This cover closes the front of a robot's chest, over a circuit board and its plugs. Heights are from the shoulder line, forward distances from the column's axis, sideways ones from the middle.

- Upper plate: top face at +41 mm, M3 threads 52 mm to each side and 60 mm forward.
- Lower plate: underside at -50.75 mm, M3 threads 46 mm to each side and 74 mm forward, screwed from below.
- Side plates: outer faces 83 mm from the middle, front edges 70 mm forward. The cover reaches round them.
- Plugs and leads stand up to 86 mm forward. Some leads leave upward, in front of the upper plate.
- The robot's hands and people's hands pass close by: no sharp outer corners, no screw heads standing out of the front, sides or underside.
- It comes off forward, with four screws, for access to fuses.
- Five a year; it carries only itself.

A rounded shell with fixing points on two levels suits printing: five a year don't justify a mould, and bent sheet can't follow corners that round in two directions. PA12 survives knocks at a 2.5 mm wall.

The shell is 174 mm wide and 112 mm high. Its front stands 90 mm forward, so the inside lies at 87.5 mm and clears the leads. It is only 25 mm deep, just enough to reach past the side plates' front edges. The upright corners have a 22 mm radius. At 28 mm the inside would pass the side plates' front edges by only 0.2 mm, and a print this wide can be 0.25 mm out on each side; 22 mm leaves 1.4 mm, and enough flat side for the rim's rounding.

Hands pass below the front too, where a square edge would catch them, so one 10 mm radius runs round the underside, along the front and both sides. It ends just short of the bosses, which reach 79.5 mm forward. The rims' outer edges are rounded to 1 mm.

The top stays open, so leads can rise to the shoulders and over the upper plate to the chest's back. Two 3 mm tabs reach back onto the upper plate. Below, two 11 mm bosses fill the space up to the lower plate. Each is counterbored to 6.5 mm, which leaves 3 mm under the screw head and hides the head inside the boss. With all four screws out, the cover slides straight forward.

CAD program (FreeCAD, mm):

```python
"""Chest cover."""

import FreeCAD as App
import Part
from FreeCAD import Vector

CLEAR = {2: 2.2, 2.5: 2.7, 3: 3.4, 4: 4.5, 5: 5.5, 6: 6.6}
LARGE_TAIL = 44.75
CHEST_W, CHEST_FRONT, CHEST_TOP, CHEST_BOTTOM, CHEST_R, CHEST_LOW_R, CHEST_EDGE, COVER_WALL = 174, -90, 45, -67, 22, 10, -65, 2.5
CHEST_RIM_R = 1
CHEST_PLATE_T = 6
DECK_Z = 35
FLOOR_Z = -LARGE_TAIL
COVER_TAB = (52, -60)
COVER_BOSS = (46, -74)
Z = Vector(0, 0, 1)
BOTH = (-1, 1)
TOL = 1e-3


def drill(shape, points, way, d, depth):
    """Holes from points on a face that looks along way."""
    return shape.cut([Part.makeCylinder(d / 2, depth, Vector(*p), -way) for p in points])


def boss(shape, points, way, d, height):
    return shape.fuse([Part.makeCylinder(d / 2, height, Vector(*p), way) for p in points]).removeSplitter()


def chest_body(inset, back, top):
    """The chest's outside, round at its upright corners and all round its underside."""
    w = CHEST_W / 2 - inset
    front, bottom = CHEST_FRONT + inset, CHEST_BOTTOM + inset
    body = Part.makeBox(2 * w, back - front, top - bottom, Vector(-w, front, bottom))
    upright = [e for e in body.Edges if e.BoundBox.ZLength > 1 and abs(e.CenterOfMass.y - front) < TOL]
    body = body.makeFillet(CHEST_R - inset, upright)
    low = [e for e in body.Edges
           if abs(e.CenterOfMass.z - bottom) < TOL and e.CenterOfMass.y < back - TOL]  # all but the edge at the back
    return body.makeFillet(CHEST_LOW_R - inset, low)


def tab(x, y, z, height):
    """A tab from the front wall, round at its free corners."""
    corners = [(x - 9, CHEST_FRONT + 1), (x + 9, CHEST_FRONT + 1), (x + 6, y + 6), (x - 6, y + 6)]
    wire = Part.makePolygon([Vector(u, v, z) for u, v in corners + corners[:1]])
    plate = Part.Face(wire).extrude(Z * height)
    ends = [e for e in plate.Edges if e.BoundBox.ZLength > 1 and abs(e.CenterOfMass.y - (y + 6)) < TOL]
    return plate.makeFillet(5, ends)


deck, floor = DECK_Z + CHEST_PLATE_T, FLOOR_Z - CHEST_PLATE_T
cover = chest_body(0, CHEST_EDGE, CHEST_TOP)
rims = [e for e in cover.Edges
        if abs(e.CenterOfMass.y - CHEST_EDGE) < TOL or abs(e.CenterOfMass.z - CHEST_TOP) < TOL]
cover = cover.makeFillet(CHEST_RIM_R, rims)  # the rims' outer edges
cover = cover.cut(chest_body(COVER_WALL, CHEST_EDGE + 1, CHEST_TOP + 1))
for s in BOTH:  # tabs on the deck and bosses under the floor
    x, y = s * COVER_TAB[0], COVER_TAB[1]
    cover = cover.fuse(tab(x, y, deck, 3)).removeSplitter()
    cover = drill(cover, [(x, y, deck + 3)], Z, CLEAR[3], 3)
    x, y = s * COVER_BOSS[0], COVER_BOSS[1]
    cover = boss(cover, [(x, y, floor)], -Z, 11, floor - CHEST_BOTTOM - 1)
    cover = drill(cover, [(x, y, floor)], Z, CLEAR[3], 3)
    cover = drill(cover, [(x, y, floor - 3)], Z, 6.5, floor - CHEST_BOTTOM)

result = cover.removeSplitter()
Part.show(result)
```
